Close the top of a valve body, hold down its spring and stop its piston. The body is aluminium, 90 mm square with 14 mm chamfered corners, and has a 42 mm bore in the middle. Round the bore are four M6 threads on a 58 mm circle, 14 mm deep.

The piston carries its own seal, so no pressure should reach the space under your part. Some will seep past in time, though, and the piston pumps that space with every 8 mm stroke; it must not become an air spring.

The spring, 28 mm outside, pushes with up to 679 N. With 17.6 bar under it, the 42 mm piston comes up against the cap's flat underside. Spring and piston together then press with 1.76 x 1,385 = 2.4 kN. Warm, oily surroundings; 200 pieces a year.

A flat disc is enough. It needs no spigot, because the bore already guides the piston and the piston's pocket the spring, and no seal, because the space below is meant to breathe. A 3 mm hole through the middle sees to that.

The disc is 74 mm across. The M6 heads are 10 mm wide on the 58 mm circle, so 3 mm of rim remains outside them, and the disc stays within the body's flats. Four 6.6 mm holes take the screws, each of which carries about 610 N.

Thickness is 12 mm. Even if 1.76 MPa acted over the whole 58 mm circle, the stress would be 1.24 x 1.76 x 29² / 12² = 13 MPa, far below what 6061-T6 bears. The cap therefore stays flat as a stop.

It is turned from bar and parted off, then drilled. Aluminium matches the body, so both grow alike as they warm.

The part in CadQuery (millimetres):

```python
"""Pressure valve cap."""

import cadquery as cq

CAP_D = 74
CAP_T = 12
CAP_PCD = 58
CLEAR = {4: 4.5, 5: 5.5, 6: 6.6, 8: 9, 10: 11, 12: 13.5, 16: 17.5}
CAP_VENT = 3  # of the spring room
LEAD = 1

part = (
    cq.Workplane("XY")
    .circle(CAP_D / 2)
    .extrude(CAP_T)
    .faces("<Z or >Z")
    .edges()
    .chamfer(LEAD)
)

part = (
    part.faces(">Z")
    .workplane(origin=(0, 0, CAP_T))
    .polarArray(CAP_PCD / 2, 45, 360, 4)
    .hole(CLEAR[6])
)

part = part.faces(">Z").workplane(origin=(0, 0, CAP_T)).hole(CAP_VENT)

result = part
```
